Two seams of a plastic servo case, 30 x 60 mm in plan with 3 mm corners, must keep out dust and splashes outdoors, beside a warm motor and greased gears. At each seam the shells stop 0.8 mm apart, held there by a raised land of 26.6 x 56.6 mm with 1.3 mm corners; the seal lies round this land, under a wall 1.6 mm thick. It has to survive being opened for gear changes, and 60,000 are needed a year. At the lower seam, 6.6 mm of the land and of the wall above it is cut away in the middle of one short side; there the lead's rubber grommet, 3.8 mm high in a notch of 3.6 mm, lies on the seal. Both closed seams must pass through an opening of 61 x 31 mm in the user's frame.

Since the land fixes the gap, only the free thickness decides the squeeze. I take 1.1 mm: closing to 0.8 squeezes it by 27%, enough to follow moulded faces without bowing a thin wall between screws. Under the grommet, 4.9 mm of rubber shares a height of 4.4 mm: a squeeze of about 10% if both are equally soft, which still keeps them in contact against dust and splashes.

Silicone stays soft and recovers well after long squeezing in the warmth. In a closed case its vapour fouls the motor's carbon brushes, so I have the moulded rings baked for 4 hours at 200 °C to drive it off. A closed ring, compression moulded, has no joint to leak. Its parting line runs half way up, so no flash lies on a sealing face.

The inside matches the land, which locates the ring during assembly. The outside measures 29.6 x 59.6 mm, 0.2 mm inside the case before squeezing. Both outer edges are rounded at 0.5 mm. Along the land the rubber can only escape outwards: its section of 1.54 mm² spreads to a width of about 1.93 mm at a height of 0.8 mm. From the land to the outside of the case is 1.7 mm, so the wall is covered to its edge and the closed seam shows a soft bead, about 0.2 mm proud. The frame's opening leaves 0.5 mm a side, so the bead passes with about 0.3 mm to spare. A ring that stood 0.15 mm proud of the case before squeezing would show a bead of about 0.7 mm, which would scrape through with at least 0.2 mm too much on each side and could tear.

CAD program (build123d, mm):

```python
"""Gasket, of silicone that is baked for 4 hours at 200 C after moulding."""

from build123d import *

LENGTH = 60
WIDTH = 30
CORNER_R = 3
WALL = 1.6
LIP_PLAY = 0.1
LIP_INSET = WALL + LIP_PLAY
GASKET_T, GASKET_INSET, GASKET_EDGE_R = 1.1, 0.2, 0.5  # free sizes; the seam squeezes it by about a quarter, and it spreads just past the case


def level(z):
    return Plane.XY.offset(z)


def outline(z, inset=0):
    """The plan of the case."""
    with BuildSketch(level(z)) as plan:
        RectangleRounded(WIDTH - 2 * inset, LENGTH - 2 * inset, max(CORNER_R - inset, 1))
    return plan.sketch


with BuildPart() as gasket:
    extrude(outline(0, GASKET_INSET), GASKET_T / 2, both=True)
    fillet(gasket.edges().filter_by(Axis.Z, reverse=True).filter_by(lambda e: abs(e.center().Z) > GASKET_T / 4), GASKET_EDGE_R)
    extrude(outline(0, LIP_INSET), GASKET_T, both=True, mode=Mode.SUBTRACT)

result = gasket.part
```
